- Wall sheet at the end of a robot cell, round a control cabinet and below a loading door. It keeps people out and mist in. The cell has no roof. Behind the sheet, the robot's travel pinion (x = −244, z = 58 to 86) comes within 136 mm of it.
- Datum: x = 0 on the cell's line of travel, z = 0 on the floor. All posts have their outer faces in one plane.
- M6 threads in posts at x = −495, 275 and 445, each at z = 170, 580, 1,400 and 2,230; one more at x = −925, z = 170.
- The cabinet passes through the sheet: x = −470 to 250, z = 615 to 2,215. It is already in place when the sheet comes on from outside.
- The door's opening runs from x = −900 to −520. The door hangs 13 mm outside the sheet, with its lower edge at z = 244. Its lower pivot bracket starts at z = 224 and takes up x = −556 to −520 of the opening.
- Four beams of the floor frame run on under the sheet, with their tops at z = 60: x = −415 to −315, −208 to −138, 175 to 225 and 315 to 415. Between them lies a tie with its top at z = 30.5, joined to the beams by fillet welds along their sides; the posts stand on it on feet 50 mm wide, and an 8 mm air hose leaves over it at x = −430.
- The top rail starts at 2,300. The side walls' outer faces are at x = −990 and 510.
- 25 a year.

The posts already make a flat frame, so the sheet needs no folds: I laser-cut it from 1.9 mm DC01 and powder-coat it. One sheet has no joints, but unsealed gaps stay: 1 mm round the cabinet, 2 mm under the top rail, and larger ones below. Mist gets out in any case, as the cell has no roof; holding it takes a roof and sealed gaps.

It is full height from x = −518 to 470, and a low strip runs on to −948 under the door. The edge at −518 stays 2 mm back from the door opening, so a pallet can't catch it. The strip ends at z = 240, 4 mm below the door's edge; from x = −558 on it drops to 220, 4 mm under the pivot bracket. The top ends 2 mm under the rail, and the lower edge passes 2 mm over the beams.

The cabinet's window is 1 mm larger on every side, enough to slide the sheet over a cabinet that is already screwed down. Thirteen 6.6 mm holes take the M6 screws.

The weak area is the wide field below the cabinet, 770 mm between posts. It will give when someone leans on it.

A straight lower edge would leave a slot 31.5 mm high over the tie, 136 mm from the pinion. A strip that ended at z = 220 all along would leave 24 mm under the door, about 350 mm from the pinion. ISO 13857 asks 850 mm behind long slots of these heights. So five tongues reach down to z = 33, 2.5 mm over the tie. They stay 2 mm off the posts' feet, and 8 mm off the beams to clear the welds. The second stops 20 mm short of its beam, and the air hose leaves there. Those 20 mm are the widest gap left along the floor, and ISO 13857 asks 120 mm behind it. Over the strip 14 mm stay open, aslant between its edge and the door; they too ask 120 mm.

The model, in build123d:

```python
"""End panel."""

from build123d import *

RIGHT = (1, 0, 0)
FRONT = (0, -1, 0)
BACK = (0, 1, 0)
CENTRE = [(0, 0)]


def grid(us, vs):
    return [(u, v) for u in us for v in vs]


T2 = 1.9
T19 = 19.05
CLEAR = {3: 3.4, 4: 4.5, 5: 5.5, 6: 6.6, 8: 9, 10: 11, 12: 13.5}  # ISO 273 medium
RAIL_Z = 60
TONGUES, TONGUE_Z = ((-898, -522), (-468, -435), (-307, -216), (-130, 167), (233, 248)), 33  # between the posts' feet and the beams, clear of the welds; the air hose leaves beside the second
WALL_L = -990
WALL_R = 510
HEIGHT = 2340
WALL_D = 40
POST = 50
SHELF_POST_X, SIDE_POST_X = WALL_L + WALL_D + POST / 2, WALL_R - WALL_D - POST / 2
PANEL_TOP = HEIGHT - WALL_D
SKIN_SCREWS = (170, 580, 1400, 2230)
DOOR_Z = 244
DOOR_TOP = 2264
PIVOTS_Z = (DOOR_Z - 1 - T19, DOOR_TOP + 1.1)
PIVOT_W = 36  # what the pivot bracket takes up of the door's opening
CABINET_X = (-470, 250)
CABINET_Z = (615, 2215)
CABINET_POSTS = (CABINET_X[0] - POST / 2, CABINET_X[1] + POST / 2)
END_PANEL_SCREWS = [*grid((*CABINET_POSTS, SIDE_POST_X), SKIN_SCREWS), (SHELF_POST_X, SKIN_SCREWS[0])]
CUT = Mode.SUBTRACT
HANG = (Align.CENTER, Align.CENTER, Align.MAX)


def spots(way, level, points=CENTRE):
    """Places on a face that looks that way at that level; the points give the other two coordinates in the order x, y, z."""
    k = [abs(v) for v in way].index(1)
    return [Plane((*p[:k], level, *p[k:]), x_dir=RIGHT if k else BACK, z_dir=way).location for p in points]


def across(y):
    """The upright plane at y, drawn in x and z; it looks along -y, into the cell."""
    return Plane.XZ.offset(-y)


def pad(plane, us, vs, height, radius=0, mode=Mode.ADD):
    """A rectangle with round corners, raised or sunk."""
    with BuildSketch(plane) as sketch, Locations((sum(us) / 2, sum(vs) / 2)):
        Rectangle(us[1] - us[0], vs[1] - vs[0])
        if radius:
            fillet(sketch.vertices(), radius)
    extrude(sketch.sketch, height, dir=plane.z_dir, mode=mode)


def prism(plane, points, height, radius=0, mode=Mode.ADD):
    with BuildSketch(plane) as sketch:
        Polygon(*points, align=None)
        if radius:
            fillet(sketch.vertices(), radius)
    extrude(sketch.sketch, height, dir=plane.z_dir, mode=mode)


def holes(where, d, depth):
    with Locations(*where):
        Cylinder(d / 2, depth, align=HANG, mode=CUT)


with BuildPart() as part:
    left, jamb, right, sill, top = WALL_L + WALL_D + 2, CABINET_POSTS[0] - POST / 2 + 2, WALL_R - WALL_D, PIVOTS_Z[0] - 4, PANEL_TOP - 2
    low, bracket, strip = RAIL_Z + 2, jamb - PIVOT_W - 4, DOOR_Z - 4  # clear of the beams, the pivot bracket's side and the door
    prism(across(T2), [(left, low), (right, low), (right, top), (jamb, top), (jamb, sill), (bracket, sill), (bracket, strip), (left, strip)], T2, 2)
    for xs in TONGUES:
        pad(across(T2), xs, (TONGUE_Z, low + 10), T2, 2)
    pad(across(T2), (CABINET_X[0] - 1, CABINET_X[1] + 1), (CABINET_Z[0] - 1, CABINET_Z[1] + 1), T2, 1, CUT)
    holes(spots(FRONT, 0, END_PANEL_SCREWS), CLEAR[6], T2)

result = part.part
```
